Design the part that keeps a motor's front ball bearing in its housing. The bearing is a sealed 6206, 62 mm outside. Its outer ring's exposed face is z = 0, and the surrounding aluminium hub ends 0.15 mm below that. The hub has four M4 threads, 10 mm deep, on a 78 mm circle at 45° to the axes. Only the outer ring may be touched: stay clear of everything inside 54 mm, where the seal sits and a 38 mm shaft shoulder turns. The rotor's balance ring turns 16 mm above z = 0, and out to a radius of 48 mm the windings stay at least 9 mm above it. A shock can push the bearing out of its seat with 400 N. It runs at about 100 °C in dry air. We build 1,500 motors a year, one piece in each.

A flat plate does this job, so it is laser cut from 3 mm S355, tumbled and zinc plated, with no tool to pay for.

The 55 mm bore clears the seal and laps the 62 mm ring by 3.5 mm all round. The outline is a 68 mm square with 6 mm corner radii, which puts material at the four screws and little elsewhere. Holes of 4.5 mm take the M4 screws.

The plate touches the ring before the hub. As the screws draw its corners toward the 0.15 mm gap, the ring is clamped whatever its exact width.

At 400 N each screw carries 100 N. The plate is weakest at the middle of each side, where (68 − 55) / 2 = 6.5 mm is left beside the bore. Measured from the line through two such places, the screws of one half hold at 27.6 mm and the ring's edge pushes at 2 × 31 / π = 19.7 mm on average, so each place takes 100 × (27.6 − 19.7) = 790 N mm. Bending is 790 / (6.5 × 3² / 6) = 81 MPa, and S355 yields at 355 MPa. With M4 heads the assembly stands 7 mm high, short of the windings.

The model, in CadQuery:

```python
"""Bearing plate."""

import cadquery as cq

CLEAR = {3: 3.4, 4: 4.5, 5: 5.5, 6: 6.6, 8: 9}
PLATE_PCD = 78
PLATE_BORE = 55
PLATE_T = 3
PLATE_SIDE = 68

plate = (
    cq.Workplane("XY")
    .box(PLATE_SIDE, PLATE_SIDE, PLATE_T, centered=(True, True, False))
    .edges("|Z")
    .fillet(6)
    .faces(">Z")
    .workplane(origin=(0, 0, PLATE_T))
    .hole(PLATE_BORE)
    .faces(">Z")
    .workplane(origin=(0, 0, PLATE_T))
    .polarArray(PLATE_PCD / 2, 45, 360, 4)
    .hole(CLEAR[4])
)

result = plate
```
